This pinion hangs on an upright servo motor and drives the column of a robot arm. Motor and pinion are lowered together through a seal and a bearing already in place. Depths are below the motor's flange face.

- Motor shaft: 22 mm, ending at 55, with an M8 thread in its end. Key 6 mm wide, 2.5 mm proud, from 10 to 34. The motor's pilot ends at 6.
- Lip seal for a 45 mm shaft: 9 to 17.
- Needle bearing without inner ring, with a sealing lip at each end, 45 mm bore: 62 to 82.
- Mating wheel: module 2, 81 teeth, 20°, axis 100 mm away, teeth from 109 to 125.
- Pocket floor: 129. Pocket bore: 48 mm.
- Torque 6.4 N m, 19 N m for a second; 2,900 rpm; grease at the teeth.
- 1,000 a year.

With 100 mm between axes and 81 teeth on the wheel, the pinion has 19 teeth and is 42 mm across. It therefore passes through the 45 mm bearing and seal. Its 20 mm face overlaps the wheel's at both ends.

The needles run directly on the part, so it is 16MnCr5, turned, hobbed, case-hardened, and ground to 44.98 mm on one long journal that serves bearing and seal. A 25° cone at the journal's lower end opens the lips as the pinion goes down. It starts at 41.5 mm, as seal catalogues ask for on a 45 mm shaft; if it started 1 mm wider, a lip could catch on its edge. It is 3.7 mm long and ends 0.3 mm below the bearing, whereas a 19° cone from the same diameter would reach 1 mm into it. Between teeth and journal a 32 mm neck lies below the 33 mm tooth root, so the hob runs out freely.

The motor shaft enters a 22 mm bore 48 mm deep. The keyway is blind, so it ends in a turned relief 29 mm wide and 4 mm long where the cutter can run out. One long M8 screw comes up from the tooth end, its head sunk in a 9 mm recess, and pulls the pinion against the shaft's end.

The model, in CadQuery:

```python
"""J1 pinion. Its tooth end lies on z = 0, 126 mm below the motor's flange face, and z runs up toward the motor."""

import math
import cadquery as cq


def polar(r, angle):
    return r * math.cos(math.radians(angle)), r * math.sin(math.radians(angle))


LEAD = 0.5
FLOAT = 0.02
J1_SHAFT, J1_SHAFT_L = 22, 55
PINION_BEARING = (45, 52, 20)
MODULE, PINION_TEETH, BACKLASH = 2, 19, 0.08  # J1 spur pair
J1_MOTOR_Z = 391

PINION_Z = 265
PINION_FACE = 20
PINION_NECK = 40
PINION_L = 119
PINION_RECESS = 9
PINION_SEAT = J1_MOTOR_Z - J1_SHAFT_L - PINION_Z
PINION_KEYWAY = (6, 13.8, 32)  # DIN 6885: width, reach from the axis, length
PINION_RELIEF = (29, 4)  # the keyway's cutter runs out into it: diameter, width
PINION_BOLT_HOLE = 9  # M8 clearance


def spin(rows):
    """Revolves a closed section of (diameter, height) about z."""
    return cq.Workplane("XZ").polyline([(d / 2, h) for d, h in rows]).close().revolve(360, (0, 0), (0, 1))


def tooth_angle(module, teeth, r, backlash):
    """Half the angle of an involute tooth at radius r; pressure angle 20 degrees."""
    pitch, pressure = module * teeth / 2, math.radians(20)
    roll = math.acos(min(pitch * math.cos(pressure) / r, 1))
    return math.degrees((math.pi * module / 2 - backlash) / (2 * pitch) + math.tan(pressure) - pressure - math.tan(roll) + roll)


def tooth_gaps(teeth, height):
    pitch = MODULE * teeth / 2
    radii = [pitch + MODULE * k for k in (-1.25, -0.8, -0.4, 0, 0.5, 1.1)]
    flanks = [[polar(r, 360 * k / teeth + side * tooth_angle(MODULE, teeth, r, BACKLASH)) for r in radii[::-side]]
              for k in range(teeth) for side in (-1, 1)]
    gaps = cq.Workplane("XY").circle(pitch + 2 * MODULE).moveTo(*flanks[0][0])
    for k, flank in enumerate(flanks):
        if k:
            gaps = gaps.lineTo(*flank[0])
        gaps = gaps.spline(flank[1:], includeCurrent=True)
    return gaps.close().extrude(height)


PINION_LEAD = [(41.5, PINION_NECK), (46, PINION_NECK + 4.8)]  # a 25 degree cone that leads the journal through the lips of its seal and bearing

width, reach, length = PINION_KEYWAY
tip = MODULE * (PINION_TEETH + 2)
journal = PINION_BEARING[0] - FLOAT

pinion = spin([
    (0, 0), (tip - 2 * LEAD, 0), (tip, LEAD), (tip, PINION_FACE - LEAD), (tip - 2 * LEAD, PINION_FACE),
    (32, PINION_FACE), (32, PINION_NECK),
    (journal, PINION_NECK), (journal, PINION_L - LEAD), (journal - 2 * LEAD, PINION_L), (0, PINION_L),
])
pinion = pinion.cut(spin([*PINION_LEAD, (PINION_LEAD[1][0], PINION_NECK)]))

# recess for the screw's head, clearance hole and shaft bore
bore = spin([
    (0, 0), (14.5 + 2 * LEAD, 0), (14.5, LEAD), (14.5, PINION_RECESS),
    (PINION_BOLT_HOLE, PINION_RECESS), (PINION_BOLT_HOLE, PINION_SEAT),
    (J1_SHAFT, PINION_SEAT), (J1_SHAFT, PINION_L - LEAD), (J1_SHAFT + 2 * LEAD, PINION_L), (0, PINION_L),
])
pinion = pinion.cut(bore)
pinion = pinion.cut(tooth_gaps(PINION_TEETH, PINION_FACE))

relief = (
    cq.Workplane("XY", origin=(0, 0, PINION_L - length - PINION_RELIEF[1]))
    .circle(PINION_RELIEF[0] / 2)
    .extrude(PINION_RELIEF[1])
)
keyway = (
    cq.Workplane("XY", origin=(0, 0, PINION_L - length))
    .center(reach / 2, 0)
    .rect(reach, width)
    .extrude(length)
)
result = pinion.cut(relief).cut(keyway)
```
